- Holds the right ends of two horizontal guide rods, on which a machine head is shifted by hand.
- Datum: the base plate's top and right edge, and the front rod's axis.
- Rods: 20 mm, hardened, 150 mm apart, axes 30 mm above the base. They end 16 mm inside the base's edge, and each has a 1 mm chamfer and an M8 thread 22 mm deep at its end.
- Base: M8 threads 10 mm inside its edge, 20 and 130 mm behind the front rod's axis.
- The head's bearing housings come to rest against this part 20 mm inside the base's edge.
- A moving plate passes above, its underside 51 mm over the base.
- Worst load, in a jam: 3.3 kN up from the front rod, 1.0 kN down from the rear one.
- 100 a year, for a dry hall.

One bar across both rods keeps them parallel, because both seats are bored in the same clamping. I mill it from 6061, 20 × 214 × 50 mm, in three set-ups, and anodise it. The 50 mm height leaves 1 mm under the moving plate.

Each rod enters a 20 mm seat 4 mm deep, and an M8 screw from outside pulls its faced end against the bottom. The seat takes the side load, so the screw doesn't. Its lead-in and the rod's chamfer leave 2.5 mm bearing, so 3.3 kN gives 3,300/(20 × 2.5) = 66 MPa, which is easy for 6061-T6. Between seat and counterbore 7 mm of metal remains under the screw head.

Two more M8 screws run down through the full height into the base. Their heads are sunk 9 mm, so the plate above passes freely. The flat inner face is the stop for the bearing housings.

The model, in build123d:

```python
"""Right slide end.

X runs right, Y to the back, Z up. The origin lies on the base's top, 10 mm inside its right edge and 65 mm in front of the front rod's axis.
"""

import math
from itertools import product as combinations
from build123d import *

RIGHT, BACK, UP = Vector(1, 0, 0), Vector(0, 1, 0), Vector(0, 0, 1)
LEFT = -RIGHT
CUT = Mode.SUBTRACT
CLEAR = {3: 3.4, 4: 4.5, 5: 5.5, 6: 6.6, 8: 9, 10: 11, 12: 13.5}  # clearance holes, ISO 273 medium
COUNTERBORE = {3: (6.5, 3.5), 4: (8, 4.5), 5: (10, 5.5), 6: (11, 7), 8: (15, 9), 10: (18, 11)}  # for ISO 4762 heads
LEAD_IN = (0.5, 45)


def grid(xs, ys, zs):
    """Every point with one of these x, y and z."""
    return [Vector(p) for p in combinations(*(v if isinstance(v, (tuple, list)) else (v,) for v in (xs, ys, zs)))]


def pair(half, middle=0):
    return (middle - half, middle + half)


CAB_H = 390
CAB_Z = 115
CAB_TOP = CAB_Z + CAB_H
DECK_T = 15
DECK_Z = CAB_TOP + DECK_T
SLIDE_T = 15
END_T, END_H, END_YS, END_BOLT_YS = 20, 50, (33, 247), (85, 195)
WAY_D, WAY_YS, WAY_Z, RECESS = 20, (65, 215), 565, 4


def facing(at, way, across=None):
    """A place whose z points this way."""
    way = Vector(way)
    return Location(Plane(origin=at, x_dir=across or (BACK if abs(way.X) > 0.999 else RIGHT - way * way.X), z_dir=way))


def moved(points, by):
    return [Vector(p) + Vector(by) for p in points]


def block(xs, ys, zs, mode=Mode.ADD, r=0, about=Axis.Z):
    """A cuboid between these limits, with its edges along one axis rounded."""
    solid = Solid.make_box(xs[1] - xs[0], ys[1] - ys[0], zs[1] - zs[0], Plane((xs[0], ys[0], zs[0])))
    add(solid.fillet(r, solid.edges().filter_by(about)) if r else solid, mode=mode)


def bosses(points, way, d, length, mode=Mode.ADD):
    with Locations(*[facing(p, way) for p in points]):
        Cylinder(d / 2, length, align=(Align.CENTER, Align.CENTER, Align.MIN), mode=mode)


def holes(points, way, d, depth):
    """Holes into a face that looks this way."""
    bosses(points, -Vector(way), d, depth, CUT)


def seats(points, way, d, depth, lead=LEAD_IN):
    """Holes that take a fit, with a lead-in."""
    width, degrees = lead
    holes(points, way, d, depth)
    with Locations(*[facing(p, -Vector(way)) for p in points]):
        Cone(d / 2 + width, d / 2, width / math.tan(math.radians(degrees)), align=(Align.CENTER, Align.CENTER, Align.MIN), mode=CUT)


def counterbores(points, way, m, depth):
    holes(points, way, CLEAR[m], depth)
    holes(points, way, *COUNTERBORE[m])


END_Z = DECK_Z + SLIDE_T


def slide_end(inward):
    """inward: the way that the rods leave it."""
    z = WAY_Z - END_Z
    block(pair(END_T / 2), END_YS, (0, END_H))
    seats(moved(grid(0, WAY_YS, z), inward * END_T / 2), inward, WAY_D, RECESS)
    counterbores(moved(grid(0, WAY_YS, z), -inward * END_T / 2), -inward, 8, END_T)
    counterbores(grid(0, END_BOLT_YS, END_H), UP, 8, END_H)


with BuildPart() as end:
    slide_end(LEFT)

result = end.part
```
